We need the upright part of a welded stand that carries a die-casting picker's arm. Take the knee, 380 mm above the floor, as zero. There it meets a foot leaning 9 degrees sideways, its base to the right as seen from the front; the foot will be cut to your section.

On the front face sits a seat plate 180 mm square, centred 545 mm up. Directly behind, a 120 mm square cross tube is welded on, centred 530 mm up, its near face 120 mm behind your front face. A table bearer is welded to the front at 188 mm. A sensor block 100 mm wide is welded to the front from 274 to 338 mm. A shelf at 344 mm passes round you in a notch 124 mm wide. A welded cap closes the top.

With the arm fully out and no help from the casting machine, the bending moment is about 1,100 N m. Hot, wet surroundings; 40 a year.

The seat plate and cross tube fix the depth at 120 mm, and the shelf's notch leaves 2 mm each side of a 120 mm width. Stock square tube in S235 fills both and welds readily, so the piece needs only sawing.

A 4 mm wall gives a section modulus of about 67,000 mm³. The 1,100 N m moment makes 1,100,000 / 67,000, about 16 MPa, so a thicker wall would mainly add weight.

The lower end is mitred at 4.5 degrees, half the knee's angle. With the foot cut to match, both tubes show the same outline at the joint and can be butt welded all round. The upper end is square for its cap.

Length is 650 mm on the axis. The seat plate ends at 635 mm, so the tube backs its whole height with 15 mm to spare. The upper end's edges are broken by 0.3 mm.

The part in build123d (millimetres):

```python
"""Column."""

import math
from build123d import *

EDGE_BREAK = 0.3  # on cut edges that a hand meets


def turned(u, v, degrees):
    a = math.radians(degrees)
    return u * math.cos(a) - v * math.sin(a), u * math.sin(a) + v * math.cos(a)


COLUMN_SIDE = 120
COLUMN_WALL = 4
COLUMN_TOP = 1030
COLUMN_KNEE, COLUMN_RAKE = 380, 9  # below its knee the column is raked toward the die, which brings the base nearer the centre of mass
AXES = {"x": Vector(1, 0, 0), "y": Vector(0, 1, 0), "z": Vector(0, 0, 1)}


def plane(axis, level):
    return {"x": Plane.YZ.offset(level), "y": Plane.XZ.offset(-level), "z": Plane.XY.offset(level)}[axis]


def spot(axis, level, point):
    place = list(point[:2])
    place.insert("xyz".index(axis), level)
    return Vector(*place)


def outline(on, points):
    """A closed sketch; a third number rounds that corner."""
    with BuildSketch(on) as sketch:
        Polygon(*[p[:2] for p in points], align=None)
        for radius in {p[2] for p in points if p[2:] and p[2]}:
            fillet([v for v in sketch.vertices() if any(p[2:] == (radius,) and math.dist(p[:2], (v.X, v.Y)) < 1e-6 for p in points)], radius)
    return sketch.sketch


def oblong(width, height, radius=0, u=0, v=0):
    return [(u + a * width / 2, v + b * height / 2, radius) for a, b in ((-1, -1), (1, -1), (1, 1), (-1, 1))]


def prism(axis, start, end, points, mode=Mode.ADD):
    extrude(outline(plane(axis, start), points), amount=end - start, dir=AXES[axis], mode=mode)


def pocket(axis, start, end, points):
    prism(axis, start, end, points, Mode.SUBTRACT)


def tube(axis, start, end, width, height, wall, radius=None):
    radius = radius or 2 * wall
    prism(axis, start, end, oblong(width, height, radius))
    pocket(axis, start, end, oblong(width - 2 * wall, height - 2 * wall, radius - wall))


def mitre(z, angle, end):
    """Saws the lower (-1) or upper (1) end off an upright tube; the cut passes through its axis at z and rises toward +x."""
    split(bisect_by=Plane((0, 0, z), z_dir=spot("y", 0, turned(0, 1, angle))), keep=Keep.BOTTOM if end > 0 else Keep.TOP)


COLUMN_CUT = (COLUMN_TOP - COLUMN_KNEE, COLUMN_RAKE / 2, 0)


def mitred_tube(width, depth, wall, length, start, end):
    tube("z", -width, length + width, width, depth, wall)
    mitre(0, start, -1)
    mitre(length, end, 1)


broken = True

with BuildPart() as part:
    mitred_tube(COLUMN_SIDE, COLUMN_SIDE, COLUMN_WALL, *COLUMN_CUT)
    if broken:
        chamfer(part.edges().group_by(Axis.Z)[-1], EDGE_BREAK)

result = part.part
```
